Behind a servo motor's rear bearing, an angle sensor reads a magnet on the turning shaft. This part carries the sensor's circuit board. Heights are in mm from the bearing shield's rear face.

1. Shield: pilot 29.96 mm across and 2 high. Three M2.5 threads on a 43 mm circle, at 60°, 180° and 300° from the top.
2. Magnet: its face at 10.4, in a hub 16 mm across that turns at up to 5,000 rpm.
3. Board: 50 mm round and 1.6 thick, with 2.7 mm holes over the threads. The sensor under it is 1.1 high and must sit 1.0 from the magnet.
4. The board must be centred while its screws go in.
5. Loose signal cores lie around the board and must not reach the hub.
6. The surroundings reach 100 °C.
7. 20,000 a year.

Magnet face, gap and sensor add up: 10.4 + 1.0 + 1.1 puts the board's seat at 12.5 mm. That height has to hold at 100 °C, so I use PBT with 30 % glass, injection-moulded.

The part is a cup. Its wall, about 1.8 mm thick, stands between the signal cores and the hub all round, and the board closes the top. The 2 mm floor has a 30.2 mm bore that drops over the pilot with a small lead-in.

Three pillars about 6 mm across rise from floor to seat. The same three screws pass through board and pillars into the shield, so the clamping force goes straight down and does not bend the floor.

Three lugs, 7 mm wide, stand 1.6 mm above the seat and 0.2 mm off the board's edge. They hold the board roughly in place until the screws are in. The upright faces taper for the mould.

The part in build123d (millimetres):

```python
"""Encoder base. A cup that centres on the shield and keeps the cores off the hub; three lugs centre the board."""

import math
from build123d import *

BOARD_T = 1.6
SHIELD_HUB_Z = 111.5
ENCODER_PILOT_D = 30
ENCODER_CIRCLE = 43
ENCODER_BOARD_Z, ENCODER_BOARD_D, BASE_WALL, BASE_PLAY = 124, 50, 2, 0.1
THREADS = {2.5: (0.45, 2.05, 2.9), 3: (0.5, 2.5, 3.4), 4: (0.7, 3.3, 4.5), 6: (1, 5, 6.6), 10: (1, 9, 11)}
UP = (Align.CENTER, Align.CENTER, Align.MIN)


def polar(radius, degrees):
    """A point at an angle from the top, positive toward +x."""
    return radius * math.sin(math.radians(degrees)), radius * math.cos(math.radians(degrees))


ENCODER_SCREWS = [polar(ENCODER_CIRCLE / 2, 60 + 120 * k) for k in range(3)]
BASE_H = ENCODER_BOARD_Z - SHIELD_HUB_Z

r, top, pilot = ENCODER_BOARD_D / 2, BASE_H + BOARD_T, ENCODER_PILOT_D / 2 + BASE_PLAY
with BuildPart() as base:
    Cone(r, r + 0.3, BASE_H, align=UP)
    with Locations((0, 0, BASE_WALL)):
        Cone(r - BASE_WALL + 0.2, r - BASE_WALL + 0.5, BASE_H - BASE_WALL, align=UP, mode=Mode.SUBTRACT)
    fillet(base.edges().filter_by_position(Axis.Z, BASE_WALL - 0.01, BASE_WALL + 0.01), 0.8)
    with Locations(*[(x, y, BASE_WALL) for x, y in ENCODER_SCREWS]):
        Cone(3.1, 2.9, BASE_H - BASE_WALL, align=UP)
    for angle in (60, 180, 300):
        with BuildSketch(Plane.XY.rotated((0, 0, -angle)).offset(BASE_H)):
            with Locations((0, r + 0.2)):
                RectangleRounded(7, 2.8, 0.6)
        extrude(amount=-BASE_H, taper=1)
        with BuildSketch(Plane.XY.rotated((0, 0, -angle)).offset(BASE_H)):
            with Locations((0, r + 0.9)):
                RectangleRounded(7, 1.4, 0.6)
        extrude(amount=top - BASE_H, taper=5)
    Cone(pilot, pilot + 0.03, BASE_WALL, align=UP, mode=Mode.SUBTRACT)
    Cone(pilot + 0.4, pilot - 0.1, 0.5, align=UP, mode=Mode.SUBTRACT)
    with Locations(*ENCODER_SCREWS):
        Cone(THREADS[2.5][2] / 2, THREADS[2.5][2] / 2 + 0.12, BASE_H, align=UP, mode=Mode.SUBTRACT)

result = base.part
```
